- Left wing panel of a 1.4 kg camera aircraft; it also carries a motor. 2,000 a year.
- Datum: x from the aircraft's centreline, y aft of the leading edge, z above the chord plane; mm.
- Root: meets a 1.5 thick rib at x 72, chord 222. The tip may reach x 600; area about 0.1 m².
- Main spar at y 56, z 5.1: 10 diameter to x 250, then 8 to x 480. Rear spar at y 118, z 2.5: 4 diameter to x 440.
- Motor mount: 46 disc at x 182, y -10, z 12.5, with a key 14 square and 16 long behind it.
- Aileron 302 x 48, 12 thick, centred at x 361, hinged at its top edge, ±25°. Its servo, 23 x 12 x 28, sits 57 ahead of the hinge.
- Radio receiver 17 x 30 x 7 on top at x 137, y 38.
- Connector 17 x 11 at y 39, z 4, reaching x 80; leads run to motor and servo.
- A separate panel closes the underside, seated at z 0. It holds the motor's speed controller, 18 x 34 x 7, at x 182, y 30.
- Loads: 34 N lift centred near x 324; 13 N thrust.

The spars take the bending, so the panel has to hold the wing's shape, join its fittings and stay light. I mould it in foam at 150 g/l, parted along the leading and trailing edges.

A solid panel would be heavy at that density. It is hollowed from below to a 3.5 mm upper skin, with cross ribs at least 5 mm thick, except where the servo pocket thins the one at x 322 to about 3 mm, and webs of about 3 mm beside the spars. Spar channels, wire ways and the servo pocket all open downward, so one core forms them; the cells have 2° of draft. The receiver's shallow seat is the exception and opens upward, with 3.5 mm of foam left under it.

The nacelle's front and top are part of the panel, so thrust enters it straight from the motor mount. The leading edge is straight and the chord tapers to about 170 mm where the rounded tip begins. The trailing edge is 3 mm thick. The aileron's cut-out leaves 1.2 mm at each end, measured at the top face.

CAD program (build123d, mm):

```python
"""Left wing."""

import math
from bisect import bisect
from functools import cache
from itertools import accumulate, pairwise
from build123d import *

DRAFT = 2  # degrees, on foam
HARD_DRAFT = 1  # degrees, on the spar and wire channels
EDGE = 3  # thickness of every trailing edge
WAIST = 0.45  # the widest line, as a share of the depth
WING_WALL = 3.5
SPAN, ROOT_X, ROOT_CHORD, TIP_CHORD, TIP_ROUND = 1200, 72, 222, 168, 26
WING_Z, INCIDENCE = 78, 1
TAPER = (ROOT_CHORD - TIP_CHORD) / (SPAN / 2 - ROOT_X)
FLAT_REAR, TOP_SLOPE, BELLY_SLOPE = 62, 8.5, 2  # the straight rear of the section
RIB = 1.5  # root rib's thickness
MOTOR_X, MOTOR_Z = 182, 12.5  # the propellers' tips pass 2 above the belly
NACELLE = [(-10, 24.5, -11.5, 36), (5, 25, -13.5, 35.5), (30, 24, -15, 31.5), (60, 20, -13.5, 26), (90, 13, -9, 19), (115, 5, -3, 11)]
NACELLE_FACE = NACELLE[0][0]
SPAR_Y = 56
SPAR_Z = 5.1
SOCKET_D = 10
SOCKET_END = 250
SPAR_END = 480
JOINER_D = 8
REAR_SPAR_Y, REAR_SPAR_Z, REAR_SPAR_D, REAR_SPAR_END = 118, 2.5, 4, 440
POWER_Y, POWER_PORT, SIGNAL_Y, SIGNAL_D, PORT_Z = 39, (12, 7), 74, 9, 4  # ways for the wing's leads
WING_PLUG = (17, 8)
WING_PLUG_BODY = 8
WING_PLUG_FLANGE = 11
CROSSING_X = 93
COVER_ROOT, COVER_TIP, COVER_FRONT, WEB = 78, 572, 9, 3  # the panel that closes the wing from below
WING_RIBS = (COVER_ROOT + 1, 160, 204, 322, 376, SPAR_END + 3, COVER_TIP - 1)
ESC_SIZE = (18, 34, 7)
ESC_Y = 30
RECEIVER_X, RECEIVER_Y, RECEIVER_SEAT, RECEIVER_SIZE = 137, 38, 15, (17, 30, 7)
AILERON = (302, 48, 12)
AILERON_X = 361
AILERON_THROW = 25
HINGE_GAP = 0.5
END_GAP = 1.2
HORN_SEAT = 17
HORN_HEIGHT = 12
HORN_GRIP = 5.5
ROD_JOG = 8.8
ROD_HOLE = 1.7
STOPPER_OFFSET = 3.4
SERVO_FRONT = -17
SERVO_BACK = 6
SERVO_WIDTH = 12
SERVO_DEPTH = 28
SERVO_EAR = 4.5
SERVO_EAR_Z = -10
ARM_Z, ARM_THICK, ARM_HOLES = 2.5, 2, (10, 15)
ARM_LAND = 1  # countersunk from both faces to this land, a hole passes the rod's bends, which need 1.65
KEY_SIDE = 14
KEY_LENGTH = 16
WING = Location((0, 0, WING_Z), (-INCIDENCE, 0, 0))


def tan(degrees):
    return math.tan(math.radians(degrees))


def polar(radius, degrees):
    return radius * math.cos(math.radians(degrees)), radius * math.sin(math.radians(degrees))


def oblong(u0, u1, v0, v1):
    return [(u0, v0), (u1, v0), (u1, v1), (u0, v1)]


def about(u, v, width, height):
    return oblong(u - width / 2, u + width / 2, v - height / 2, v + height / 2)


def spot(place, *xyz):
    """A point of a placed piece, in the frame that it is placed in."""
    return (place * Pos(*xyz)).position


def outline(plane, corners, radius=0):
    """A face with rounded corners on a plane."""
    if sum(a[0] * b[1] - a[1] * b[0] for a, b in pairwise([*corners, corners[0]])) < 0:
        corners = corners[::-1]
    face = Face(Wire.make_polygon([(u, v, 0) for u, v in corners]))
    return plane * (face.fillet_2d(radius, face.vertices()) if radius else face)


def prism(plane, corners, depth, radius=0, draft=DRAFT):
    """A pocket or boss that narrows along the plane's normal."""
    with BuildPart() as part:
        extrude(outline(plane, corners, radius), depth, dir=plane.z_dir, taper=draft)
    return part.part.solid()


def eased(rows, count):
    """Rows at even steps, on curves that pass through the given ones and never overshoot them."""
    steps = [max(abs(v - u) for u, v in zip(a, b)) for a, b in pairwise(rows)]
    run = [0, *accumulate(steps)]
    rates = [[(v - u) / h for u, v in zip(a, b)] for (a, b), h in zip(pairwise(rows), steps)]
    slopes = [rates[0], *([2 * p * q / (p + q) if p * q > 0 else 0 for p, q in zip(a, b)] for a, b in pairwise(rates)), rates[-1]]
    out = []
    for i in range(count):
        s = run[-1] * i / (count - 1)
        k = min(bisect(run, s), len(steps)) - 1
        t, h = (s - run[k]) / steps[k], steps[k]
        out.append([(1 + 2 * t) * (1 - t) ** 2 * a + t * (1 - t) ** 2 * h * p + t * t * (3 - 2 * t) * b + t * t * (t - 1) * h * q for a, b, p, q in zip(rows[k], rows[k + 1], slopes[k], slopes[k + 1])])
    return out


def hoop(y, x0, x1, z0, z1, above, below, waist=None, half=False):
    """A rounded section across y. It falls away from its crown and keel by the draft; half gives its left side only."""
    waist = z0 + WAIST * (z1 - z0) if waist is None else waist
    points = []
    for angle in range(-90, 91 if half else 270, 15):
        c, s = polar(1, angle)
        full, high = (above, z1 - waist) if s > 0 else (below, waist - z0)
        r = (abs(c) ** full + abs(s) ** full) ** (-1 / full)
        across = (x1 - x0) / 2 * r * c
        points.append(Vector((x0 + x1) / 2 + across, y, waist + (high * r - abs(across) * tan(DRAFT)) * s))
    if not half:
        return Wire([Edge.make_spline(points, periodic=True, parameters=list(range(len(points) + 1)))])
    pace = (x1 - x0) / 2 * math.radians(15)
    ways = [Vector(side, 0, tan(DRAFT)) * pace for side in (1, -1)]
    return Wire([Edge.make_spline(points, ways, parameters=list(range(len(points))), scale=False), Edge.make_line(points[-1], points[0])])


def chord(x):
    return ROOT_CHORD - TAPER * (x - ROOT_X)


def aerofoil(x, lead=0, trail=None, full=1):
    """The wing's cambered section at x; full scales its thickness."""
    trail, size = chord(x) if trail is None else trail, chord(x)
    front, edges, ends = trail - FLAT_REAR - lead, [], []
    for side, slope, nose, (at, crown) in ((1, TOP_SLOPE, 0.043, (0.16, 0.12)), (-1, BELLY_SLOPE, 0.028, (0.1, 0.043))):
        rear = EDGE / 2 + FLAT_REAR * tan(slope)
        poles = [(0, nose * size), (at * (trail - lead), crown * size), (0.7 * front, rear + 0.3 * front * tan(slope)), (front, rear)]
        poles = [Vector(x, lead + y, side * (EDGE / 2 + (z - EDGE / 2) * full)) for y, z in poles]
        ends.append(Vector(x, trail, side * EDGE / 2))
        edges += [Edge.make_bezier(Vector(x, lead, 0), *poles), Edge.make_line(poles[-1], ends[-1])]
    return Wire([*edges, Edge.make_line(*ends)])


def tip_steps(end, length):
    """Stations round a tip: where each lies, and how much of the section is left there."""
    return [(end - length + length * polar(1, a)[1] / polar(1, 75)[1], polar(1, a)[0]) for a in range(0, 76, 15)]


class Control:
    """A control surface with its servo and linkage, in the frame of its hinge: X along it, Y aft, Z toward the tape.
    side: 1 if the horn stands on the taped face, else -1; way: the end of X that the servo's shaft points to."""

    def __init__(self, name, parent, hinge, size, throw, angle, horn_x, side, way, axis, arm, slope=0):
        self.name, self.parent, self.hinge, self.size, self.throw, self.angle = name, parent, hinge, size, throw, angle
        self.horn_x, self.side, self.way, self.axis, self.arm, self.slope = horn_x, side, way, axis, arm, slope
        self.wedge = math.degrees(math.atan((size[2] - EDGE) / size[1]))
        self.droop = slope or self.wedge / 2
        self.frame = parent * hinge
        self.rod_x = horn_x + way * STOPPER_OFFSET
        self.arm_x = self.rod_x - way * ROD_JOG / 2
        self.servo = self.across(self.arm_x - way * ARM_Z, axis, (1, 0))

    def across(self, x, at, toward):
        """A place whose Z is parallel to the hinge and whose X points toward (y, z)."""
        return Plane((x, *at), x_dir=(0, *toward), z_dir=(self.way, 0, 0)).location

    def seat(self):
        """Where the horn sits on the surface."""
        if self.side > 0:
            return Pos(self.horn_x, HORN_SEAT, 0)
        return Pos(self.horn_x, HORN_SEAT, HORN_SEAT * tan(self.wedge) - self.size[2]) * Rot(self.wedge, 0, 0) * Rot(0, 180, 0)

    def back_seat(self):
        """Where the backing plate sits: sunk into the other face, parallel to the horn's foot."""
        return self.seat() * Pos(0, 0, -HORN_GRIP) * Rot(0, 180, 0)

    def eye(self, angle):
        """y and z of the horn's hole."""
        return tuple(spot(Rot(angle - self.droop, 0, 0) * self.seat(), 0, -HORN_SEAT, HORN_HEIGHT))[1:]

    def crank(self, angle):
        """The servo arm's direction that puts the surface at this angle."""
        rod = math.dist(self.eye(0), (self.axis[0], self.axis[1] + self.side * self.arm))
        y, z = self.eye(angle)
        reach = math.dist((y, z), self.axis)
        return math.degrees(math.atan2(z - self.axis[1], y - self.axis[0]) + self.side * math.acos((self.arm**2 + reach**2 - rod**2) / (2 * self.arm * reach)))

    def place(self, piece):
        surface, eye = Rot(self.angle - self.droop, 0, 0), self.eye(self.angle)
        arm = polar(self.arm, self.crank(self.angle))
        hook = (self.axis[0] + arm[0], self.axis[1] + arm[1])
        run = (eye[0] - hook[0], eye[1] - hook[1])
        return self.frame * {
            "surface": surface,
            "horn": surface * self.seat(),
            "backing": surface * self.back_seat(),
            "servo": self.servo,
            "arm": self.across(self.arm_x - self.way * ARM_Z, self.axis, arm),
            "rod": self.across(self.arm_x, hook, run),
            "stopper": self.across(self.rod_x, eye, run),
        }[piece]

    def cut_out(self, beyond=0):
        """Room for the surface in the fixed piece; beyond carries it on past the lower end."""
        length, width, thick = self.size
        low = thick + 4
        grow = low * tan(DRAFT)
        half = length / 2 + END_GAP + grow
        return self.hinge * prism(Plane.XY.offset(-low), oblong(-half - beyond, half, -HINGE_GAP - grow, width + 12), low + 3)

    def servo_pocket(self):
        """Room for a servo that lies on its side, with its ears and the swing of its arm."""
        play, deep = 0.6, 16
        front, back, ear0, ear1 = SERVO_FRONT - play, SERVO_BACK + play, SERVO_EAR_Z - play, SERVO_EAR_Z + 2 + play
        corners = [(-SERVO_DEPTH - play, front), (ear0, front), (ear0, front - SERVO_EAR), (ear1, front - SERVO_EAR), (ear1, front), (7, front), (7, 14), (-2, 14), (-2, back), (ear1, back), (ear1, back + SERVO_EAR), (ear0, back + SERVO_EAR), (ear0, back), (-SERVO_DEPTH - play, back)]
        mouth = Plane(self.servo.position + Vector(0, 0, SERVO_WIDTH / 2 - deep))
        return self.hinge * prism(mouth, [(self.way * u, v) for u, v in corners], deep)


def aileron_hinge(side):
    return Plane((side * AILERON_X, chord(AILERON_X) - AILERON[1], EDGE / 2 + AILERON[1] * tan(TOP_SLOPE)), x_dir=(1, -side * TAPER, 0), z_dir=(0, 0, 1)).location


LEFT_AILERON = Control("left aileron", WING, aileron_hinge(1), AILERON, AILERON_THROW, 16, 0, -1, 1, (-57, -8), ARM_HOLES[1], TOP_SLOPE)


@cache
def wing_skin():
    """The left panel's outside, with its nacelle."""
    tip = [aerofoil(x, 20 * (1 - f), chord(x) - 20 * (1 - f), f) for x, f in tip_steps(SPAN / 2, TIP_ROUND)]
    with BuildPart() as skin:
        add(Solid.make_loft([aerofoil(ROOT_X + RIB), aerofoil(SPAN / 2 - TIP_ROUND)], True))
        add(Solid.make_loft(tip))
        add(Solid.make_loft([hoop(y, MOTOR_X - w, MOTOR_X + w, z0, z1, 2.4, 2, 0.8) for y, w, z0, z1 in eased(NACELLE, 10)]))
    return skin.part.solid()


def channel(y, z, d, start, end, low=-1):
    """A round-bottomed slot along x, open downward."""
    r = d / 2 + 0.05
    flare, (dy, dz) = (z - low) * tan(HARD_DRAFT), polar(r, HARD_DRAFT)
    with BuildPart() as slot:
        with BuildSketch(Plane.YZ.offset(start)):
            with BuildLine():
                ThreePointArc((y - dy, z + dz), (y, z + r), (y + dy, z + dz))
                Polyline((y + dy, z + dz), (y + r + flare, low), (y - r - flare, low), (y - dy, z + dz))
            make_face()
        extrude(amount=end - start)
    return slot.part.solid()


def cover_plan(play=0):
    """The cover's outline, drafted up to its seat in the chord plane."""
    step = AILERON_X - AILERON[0] / 2 - 9
    corners = [(COVER_ROOT, COVER_FRONT), (COVER_TIP, COVER_FRONT), (COVER_TIP, chord(COVER_TIP) - 55), (step, chord(step) - 55), (step, chord(step) - 42), (COVER_ROOT, chord(COVER_ROOT) - 42)]
    return prism(Plane.XY.offset(-20), corners, 20, 3, DRAFT + play)


def wing_bays():
    """The wing's cells between its ribs and the spars' webs: x at both ends, y of the front, y of the rear at both ends."""
    front, spar, rear_spar = COVER_FRONT + 3.5, SOCKET_D / 2 + WEB, REAR_SPAR_D / 2 + WEB
    for inner, outer in pairwise(WING_RIBS):
        inner, outer = inner + WEB / 2 + 1, outer - WEB / 2 - 1
        rear = [chord(x) - (46 if inner < MOTOR_X else 59) for x in (inner, outer)]
        bays = [(front, *[SPAR_Y - spar] * 2), (SPAR_Y + spar, *[REAR_SPAR_Y - rear_spar] * 2), (REAR_SPAR_Y + rear_spar, *rear)]
        if inner > SPAR_END:
            bays = [(front, *rear)]
        elif inner < AILERON_X < outer:
            bays[1] = (REAR_SPAR_Y - rear_spar - 7, *bays[1][1:])  # the servo lies behind the spar
        elif inner < MOTOR_X < outer:
            bays = bays[1:]  # the nacelle lies before it
        elif inner > AILERON_X:
            bays = bays[:2]
        yield from ((inner, outer, *bay) for bay in bays)


def wing_cells():
    room, below = Pos(0, 0, -WING_WALL) * Solid.make_loft([aerofoil(ROOT_X, -1), aerofoil(SPAN / 2, -1)], True), Plane.XY.offset(-1)
    cells = [prism(below, oblong(MOTOR_X - 15, MOTOR_X + 15, NACELLE_FACE + KEY_LENGTH + 12, SPAR_Y - SOCKET_D / 2 - WEB), 20, 3)]
    for x0, x1, y0, y1, y2 in wing_bays():
        ceiling = RECEIVER_SEAT - WING_WALL if x0 < RECEIVER_X < x1 and y0 < RECEIVER_Y < y1 else 19
        cells.append((room & prism(below, [(x0, y0), (x1, y0), (x1, y2), (x0, y1)], ceiling + 1, 3)).solid())
    return cells


def wing_pockets():
    """Open to the underside, through the cover: for the firewall's key and the servo."""
    key_top = MOTOR_Z + KEY_SIDE / 2 + 20
    key_half = KEY_SIDE / 2 + key_top * tan(0.5)
    return [prism(Plane.XY.offset(-20), oblong(MOTOR_X - key_half, MOTOR_X + key_half, NACELLE_FACE - 3, ESC_Y - ESC_SIZE[1] / 2 + 1), key_top, draft=0.5), LEFT_AILERON.servo_pocket()]


@cache
def wing_hollows():
    """Formed from below: the cover's seat, cells, spar channels and wire ways; and the aileron's cut-out."""
    start, lead = ROOT_X - 2, spot(LEFT_AILERON.hinge * LEFT_AILERON.servo, 0, 0, 3 - SERVO_DEPTH)
    return [
        cover_plan(),
        *wing_cells(),
        channel(SPAR_Y, SPAR_Z, SOCKET_D, start, SOCKET_END + 1, -9),
        channel(SPAR_Y, SPAR_Z, JOINER_D, SOCKET_END, SPAR_END + 0.5),
        channel(REAR_SPAR_Y, REAR_SPAR_Z, REAR_SPAR_D, start, REAR_SPAR_END + 1, -9),
        channel(POWER_Y, PORT_Z, POWER_PORT[0], start, MOTOR_X - 6, -9),
        prism(Plane.XY.offset(-9), oblong(start, ROOT_X + WING_PLUG_BODY + 3, POWER_Y - WING_PLUG[0] / 2 - 0.5, POWER_Y + WING_PLUG[0] / 2 + 0.5), 9.5 + PORT_Z + WING_PLUG_FLANGE / 2, draft=1),
        channel(SIGNAL_Y, PORT_Z, SIGNAL_D, CROSSING_X, lead.X, -9),
        *wing_pockets(),
        LEFT_AILERON.cut_out(),
    ]


def receiver_seat():
    return prism(Plane((0, 0, RECEIVER_SEAT + 8), x_dir=(1, 0, 0), z_dir=(0, 0, -1)), about(RECEIVER_X, -RECEIVER_Y, RECEIVER_SIZE[0] + 1, RECEIVER_SIZE[1] + 1), 8, 2)


@cache
def wing_panel():
    with BuildPart() as wing:
        add(wing_skin())
        for hollow in wing_hollows():
            add(hollow, mode=Mode.SUBTRACT)
    return wing.part


def turned(*corners):
    """A round part from its half section (r, z)."""
    with BuildPart() as part:
        revolve(outline(Plane.XZ, list(corners)), Axis.Z)
    return part.part


def make_servo_arm():
    """The splined output with its arm and the screw that holds that."""
    low, high = ARM_Z - ARM_THICK / 2, ARM_Z + ARM_THICK / 2
    bore, land, face = ROD_HOLE / 2, ARM_LAND / 2, ARM_THICK / 2
    hole = turned((0, -face), (bore + 0.3, -face), (bore, -land), (bore, land), (bore + 0.3, face), (0, face))
    with BuildPart() as arm:
        add(turned((0, -7.95), (2.4, -7.95), (2.4, 0.1), (3.4, 0.1), (3.4, high), (2, high), (1.6, high + 1.2), (0, high + 1.2)))
        with BuildSketch(Plane.XY.offset(low)):
            Polygon((0, -3), (ARM_HOLES[1], -2.6), (ARM_HOLES[1], 2.6), (0, 3), align=None)
            with Locations((ARM_HOLES[1], 0)):
                Circle(2.6)
        extrude(amount=ARM_THICK)
        with Locations(*[(r, 0, ARM_Z) for r in ARM_HOLES]):
            add(hole, mode=Mode.SUBTRACT)
    return arm.part


arm = make_servo_arm()

with BuildPart() as wing:
    add(wing_panel())
    add(receiver_seat(), mode=Mode.SUBTRACT)

result = wing.part
```
